- Closes a toy drone's battery for good from below, and is the face by which a child handles it. Millimetres; datum: module centre, floor z 0, y toward the latch.
- Case rim: z 7.3, 23 × 49.6 outside, wall 1.05, ABS; a child must not be able to open the joint.
- Pouch cell: underside z 6.65, y −22.3 to 15.7; air should reach it.
- USB socket: flange 8.0 × 3.0 centred on x 0, y 19.85, mouth at z 2.4, facing down.
- Charge lamp: shines down at x 6.3, y 19.0.
- Upright boards to steady: charger, 18.2 wide, +y face at y 18.6; protection, y 21.1 to 21.9, lower edge z 7.5.
- Latch barb: 6 wide, comes in from +y to y 24.0, upper face z 4.8; it carries up to 5.3 N.
- The craft stands on legs; the lid must clear the floor.
- Straight-opening moulds. Yearly need: 100,000.

Most of the lid can be shallow, but the USB socket reaches down to z 2.4. So the face lies at z 4.9, and only the last 8.4 mm drop to a head at z 2, still clear of the floor. The socket's window is 8.4 × 3.4 mm, 0.2 mm round the flange; a 1.2 mm hole shows the lamp.

The lid is ABS, like the case, so the two can be welded ultrasonically. A ridge 0.4 mm high runs round the rim and melts until the rims meet. Tongues reach 1 mm into the case and place the lid first. The outside steps in by 0.25 mm from the case.

A notch in the head, 7.2 mm wide at its mouth and 7.1 mm at the top, lets the barb in under a lip at z 4.9, with 0.8 mm of hold and 0.1 mm of height to spare. Two small ribs and a hollow give a fingertip its grip.

The face is 1.15 mm thick, 0.6 mm from the pouch. Its 32 slots of 1 × 2 mm are blind, sunk 0.4 mm from below with 0.75 mm of wall left, and are there for looks only. Open slots would let in air, but also a child's pin, which could pierce the pouch, 1.75 mm from the outside, and set it alight. So air doesn't reach the pouch through the face: that need is missed, and the pouch's temperature after a full flight behind a closed face is still to be measured. Inner ribs steady both boards.

CAD program (build123d, mm):

```python
"""Battery lid."""

import math
from functools import cache
from build123d import *

DRAFT = 1
WALL = 0.9
ROOT_R = 0.3
BATTERY_L = 49.6
BATTERY_W = 23
BATTERY_SEAM_Z = 7.3
BATTERY_FACE_Z = 4.9
BATTERY_CORNER_R = 1.7
CASE_WALL = 1.05
LID_STEP = 0.25
LID_T = 1.15
DIRECTOR_H, DIRECTOR_FLANK, DIRECTOR_TIP = 0.4, 30, 0.06  # the ultrasonic weld melts this ridge right down, over the whole rim
HEAD_L, HEAD_Z, NOTCH_W, NOTCH_DEPTH = 8.4, 2, 7, 0.9
FINGER_RIB_X, FINGER_HOLLOW = 6.4, 1.3
LAMP_X, LAMP_HOLE_D = 6.3, 1.2  # the charge lamp looks along its board, straight out of this hole
SLOT, SLOT_PITCH, SLOT_ROWS, SLOT_Y, SLOT_DEPTH = (1, 2), (2.35, 2.7), 11, -18, 0.4  # blind, to keep pins from the pouch
LINK = (3.8, 2.1, 2.5)
GUARD_Y = 21.1
GUARD_Z = 7.5
CHARGER_Y = GUARD_Y - LINK[2]
USB = (7.5, 2.5, 5)
USB_FLANGE = 0.25
USB_PLAY = 0.2
LOW = (Align.CENTER, Align.CENTER, Align.MIN)


def tan(angle):
    return math.tan(math.radians(angle))


def level(z):
    return Plane.XY.offset(z)


def outline(points, radius=0, plane=Plane.XY):
    """A polygon, its corners rounded."""
    area = sum(a[0] * b[1] - b[0] * a[1] for a, b in zip(points, points[1:] + points[:1]))
    with BuildSketch(plane) as sketch:
        Polygon(*(points if area > 0 else points[::-1]), align=None)
        if radius:
            fillet(sketch.vertices(), radius)
    return sketch.sketch


def oblong(x0, x1, y0, y1, z=0, radius=0):
    return outline([(x0, y0), (x1, y0), (x1, y1), (x0, y1)], radius, level(z))


def stud(x, y, d, z0, z1, draft=0, mode=Mode.ADD):
    """A round boss or hole, d across at z0, that narrows by the draft toward z1."""
    r0, r1 = d / 2, d / 2 - abs(z1 - z0) * tan(draft)
    with Locations((x, y, min(z0, z1))):
        if draft:
            Cone(*((r0, r1) if z1 > z0 else (r1, r0)), abs(z1 - z0), align=LOW, mode=mode)
        else:
            Cylinder(r0, abs(z1 - z0), align=LOW, mode=mode)


def brick(x0, x1, y0, y1, z0, z1, mode=Mode.ADD):
    with Locations(((x0 + x1) / 2, (y0 + y1) / 2, (z0 + z1) / 2)):
        Box(abs(x1 - x0), abs(y1 - y0), abs(z1 - z0), mode=mode)


def drafted(sketch, amount, draft):
    """A level sketch drawn up, or down if amount is negative, narrowing by the draft."""
    wide = sketch.face().outer_wire()
    narrow = wide.offset_2d(-abs(amount) * tan(draft), kind=Kind.INTERSECTION)
    return Solid.make_loft([wide, Pos(0, 0, amount) * narrow], ruled=True)


def battery_outline(z, inset=0, end=0):
    """The module's plan; end draws its head end in."""
    x, y = BATTERY_W / 2 - inset, BATTERY_L / 2 - inset
    return oblong(-x, x, -y, y - end, z, max(BATTERY_CORNER_R - inset, 0.3))


def lid_body(inset=0):
    """Face plate and head, with the notch in which the latch catches under the plate's edge."""
    x, y = BATTERY_W / 2 - LID_STEP - inset, BATTERY_L / 2 - LID_STEP - inset
    thick = LID_T * inset / CASE_WALL
    face = BATTERY_FACE_Z + thick
    with BuildPart() as body:
        add(drafted(battery_outline(BATTERY_SEAM_Z, LID_STEP + inset), face - BATTERY_SEAM_Z, DRAFT))
        head = oblong(-x + 0.2, x - 0.2, BATTERY_L / 2 - HEAD_L + inset, y - 0.2, face, 2.2 - inset)
        add(drafted(head, HEAD_Z + inset - face, 3))
        notch = oblong(-NOTCH_W / 2 - thick - 0.1, NOTCH_W / 2 + thick + 0.1, BATTERY_L / 2 - NOTCH_DEPTH - thick - 0.1, BATTERY_L, HEAD_Z)
        add(drafted(notch, face - HEAD_Z, DRAFT), mode=Mode.SUBTRACT)
    return body.part


def energy_director():
    """The ridge on the lid's rim as moulded, drawn into the case's rim: the weld melts it away."""
    middle = (LID_STEP + CASE_WALL) / 2
    with BuildPart() as ridge:
        add(drafted(battery_outline(BATTERY_SEAM_Z, middle - DIRECTOR_TIP / 2 - DIRECTOR_H * tan(DIRECTOR_FLANK)), DIRECTOR_H, DIRECTOR_FLANK))
        add(drafted(battery_outline(BATTERY_SEAM_Z + DIRECTOR_H, middle + DIRECTOR_TIP / 2), -DIRECTOR_H, DIRECTOR_FLANK), mode=Mode.SUBTRACT)
    return ridge.part


def slots():
    """Rows of two and four in turn."""
    dx, dy = SLOT_PITCH
    return [(k * dx, SLOT_Y + row * dy) for row in range(SLOT_ROWS) for k in ((-3, -1, 1, 3) if row % 2 else (-2, 2))]


@cache
def make_battery_lid():
    """The closed face with its blind slots, and the raised head, in which the charging socket opens. As welded, its whole rim lies on the case's."""
    with BuildPart() as lid:
        add(lid_body())
        step = BATTERY_L / 2 - HEAD_L
        rib = [(step + 0.4, HEAD_Z + 0.4), (step - 1, HEAD_Z + 0.8), (step - 2.6, BATTERY_FACE_Z + 0.1), (step + 0.4, BATTERY_FACE_Z + 0.1)]
        for s in (1, -1):  # finger ribs against the head
            extrude(outline(rib, plane=Plane.YZ.offset(s * FINGER_RIB_X)), 0.6, both=True)
        with BuildSketch(level(BATTERY_FACE_Z)):  # the hollow for a fingertip between them
            with BuildLine():
                tips = [(s * FINGER_RIB_X, step - FINGER_HOLLOW - 0.15) for s in (1, -1)]
                ThreePointArc(tips[0], (0, step - 0.15), tips[1])
                Polyline(tips[1], (-FINGER_RIB_X, step + 0.6), (FINGER_RIB_X, step + 0.6), tips[0])
            make_face()
        extrude(amount=HEAD_Z + 0.8 - BATTERY_FACE_Z, dir=(0, 0, 1), taper=3)
        brick(-NOTCH_W / 2, NOTCH_W / 2, BATTERY_L / 2 - NOTCH_DEPTH, BATTERY_L / 2, BATTERY_FACE_Z, BATTERY_SEAM_Z)  # the latch's lip
        add(lid_body(CASE_WALL), mode=Mode.SUBTRACT)
        inner = BATTERY_L / 2 - CASE_WALL - 0.08
        tongue = [(0, BATTERY_FACE_Z + 0.5), (0, BATTERY_SEAM_Z + 1), (0.4, BATTERY_SEAM_Z + 1), (WALL, BATTERY_SEAM_Z), (WALL, BATTERY_FACE_Z + 0.5)]
        with BuildPart() as pilot_lip:  # pilots into the case, sloped toward the cell
            extrude(outline([(y - inner, z) for y, z in tongue], plane=Plane.YZ), BATTERY_W / 2 - CASE_WALL - 0.15, both=True)
            fillet(pilot_lip.edges().filter_by(Axis.Z).group_by(Axis.Y)[0], ROOT_R)
        for s in (1, -1):
            brick(s * 4.3, s * 8.8, inner - 1.1, inner - 0.12, HEAD_Z + 0.5, BATTERY_SEAM_Z + 1)
            for (x0, x1), (y0, y1), top in (((8.4, 10.4), (CHARGER_Y + 0.1, CHARGER_Y + 1.2), BATTERY_SEAM_Z),  # ribs that hold the two boards
                                            ((6, 7.1), (GUARD_Y - 0.3, inner - 0.5), GUARD_Z - 0.1)):
                add(drafted(oblong(*sorted((s * x0, s * x1)), y0, y1, HEAD_Z + 0.5), top - HEAD_Z - 0.5, 0.7))
        with BuildSketch(level(BATTERY_FACE_Z)):
            with Locations(*slots()):
                SlotOverall(SLOT[1], SLOT[0], rotation=90)
        extrude(amount=SLOT_DEPTH, mode=Mode.SUBTRACT)
        gap = USB_FLANGE + USB_PLAY
        brick(-USB[0] / 2 - gap, USB[0] / 2 + gap, CHARGER_Y - gap, CHARGER_Y + USB[1] + gap, HEAD_Z, HEAD_Z + CASE_WALL, Mode.SUBTRACT)
        stud(LAMP_X, CHARGER_Y + 0.4, LAMP_HOLE_D, HEAD_Z, HEAD_Z + CASE_WALL, mode=Mode.SUBTRACT)
        add(energy_director())
    return lid.part


result = make_battery_lid()
```
